Please design the cover that closes a rover's wheel hub and passes the gear's torque to the wheel: 34 N m at peak, 5.5 rpm.

The datum is the hub's outer face. The hub has a 75 mm mouth. On a 114 mm circle it has six M4 threads for the wheel's screws, which pass through your piece, and three M3 threads, each midway between two of these, to hold the cover when the wheel is off. The gear's output ring is 70 mm across and lies from 0.5 to 6.5 mm outboard, with eight M4 threads on a 60 mm circle. A 0.5 mm washer lies on its outer side. The gear's fixed ring, also 70 mm across, stands still in the mouth and reaches up to the datum; the 74 mm rim round it, which stands still too, ends 3.5 mm inboard. The ring must run true with the hub.

The wheel centres on 128 mm. Its flat disc lies 3 mm outboard of the datum and has a 100.5 mm opening. Grease must be kept in and topped up from outside, and sand kept out. Yearly need: four.

Gear ring and hub must share one axis, so the spigot and the gear seat are turned in one chucking. The material is 6061-T6: 34 N m on six screws at 57 mm radius is only about 100 N each.

The spigot is 74.96 mm across and 2.5 mm long. The 70 mm seat holds 4.5 mm of the ring's width. A 3 mm flange, 127.92 mm across, is clamped between hub and wheel disc, and three countersunk M3 screws keep the cap on when the wheel comes off.

The middle stands through the disc at 100 mm diameter. A milled recess, 3 mm deep, leaves a 3 mm floor under the eight M4 heads. An M4 × 8 screw then reaches 4.5 mm into the ring, past the washer; without the recess it would reach 1.5 mm. A raised boss in the centre gives the M4 grease plug 8 mm of thread.

The model, in CadQuery:

```python
"""Hub cap. It centres the output spline on the hub and takes its torque to the wheel's screws; flange sealant closes the joint.
Z points outward from the wheel's middle plane; the hub's outer face, the datum, is at Z = 53."""

import cadquery as cq


def level(z):
    """A workplane that looks up at height z."""
    return cq.Workplane("XY", origin=(0, 0, z))


CLEARANCE = {2: 2.4, 2.5: 2.9, 3: 3.4, 4: 4.5, 5: 5.5, 6: 6.6, 8: 9}  # ISO 273 medium
SUNK_HEAD = 2.24  # ISO 10642, in diameters
LEAD = 0.5  # lead-in of seats and spigots
PLAY = 0.04  # comes off a spigot that slides home
DISC_Z = 56
PILOT_R = 64
WHEEL_SCREW_R, OUTPUT_TURN = 57, 10
CAP_R, CAP_Z, CAP_RECESS_R, CAP_RECESS_Z, CAP_BOSS_R, CAP_BOSS_Z = 50, 66, 38, 63, 22, 68
FLAT_GEAR_D = 70
FLAT_GEAR_W = 6
FLAT_GEAR_Z = 47
FLAT_GEAR_GAP = 0.5  # between the two splines, and the end float of the flexible band
FLAT_GEAR_L = 2 * FLAT_GEAR_W + FLAT_GEAR_GAP
THRUST_T = 0.5
HUB_FLOOR_Z = FLAT_GEAR_Z + FLAT_GEAR_L + THRUST_T
HUB_MOUTH = 75
HUB_FACE_Z = 53
CAP_SPIGOT = 2.5

spigot, pilot, gear = (HUB_MOUTH - PLAY) / 2, PILOT_R - PLAY, FLAT_GEAR_D / 2
end, gear_z = HUB_FACE_Z - CAP_SPIGOT, HUB_FLOOR_Z - 5

# Half section (radius, z), chamfers included
section = [
    (gear + LEAD, end),
    (spigot - 0.3, end),
    (spigot, end + 0.3),
    (spigot, HUB_FACE_Z),
    (pilot, HUB_FACE_Z),
    (pilot, DISC_Z - LEAD),
    (pilot - LEAD, DISC_Z),
    (CAP_R, DISC_Z),
    (CAP_R, CAP_Z - 2),
    (CAP_R - 2, CAP_Z),
    (CAP_BOSS_R, CAP_Z),
    (CAP_BOSS_R, CAP_BOSS_Z - 1.5),
    (CAP_BOSS_R - 1.5, CAP_BOSS_Z),
    (0, CAP_BOSS_Z),
    (0, HUB_FLOOR_Z),
    (gear, HUB_FLOOR_Z),
    (gear, gear_z),
    (gear + LEAD, gear_z - LEAD),
]

cap = cq.Workplane("XZ").polyline(section).close().revolve(360, (0, 0, 0), (0, 1, 0))

# Recess around the boss
cap = cap.cut(
    level(CAP_RECESS_Z).circle(CAP_RECESS_R).circle(CAP_BOSS_R).extrude(CAP_Z - CAP_RECESS_Z)
)

# Output screws
cap = (
    cap.copyWorkplane(level(CAP_RECESS_Z))
    .polarArray(30, OUTPUT_TURN, 360, 8)
    .hole(CLEARANCE[4])
)
cap = cap.copyWorkplane(level(CAP_BOSS_Z)).pushPoints([(0, 0)]).hole(4)  # grease plug

# Wheel screws, then the cap's own countersunk screws
cap = (
    cap.copyWorkplane(level(DISC_Z))
    .polarArray(WHEEL_SCREW_R, 45, 360, 6)
    .hole(CLEARANCE[4])
)
cap = (
    cap.copyWorkplane(level(DISC_Z))
    .polarArray(WHEEL_SCREW_R, 15, 360, 3)
    .cskHole(CLEARANCE[3], SUNK_HEAD * 3, 90)
)

result = cap
```
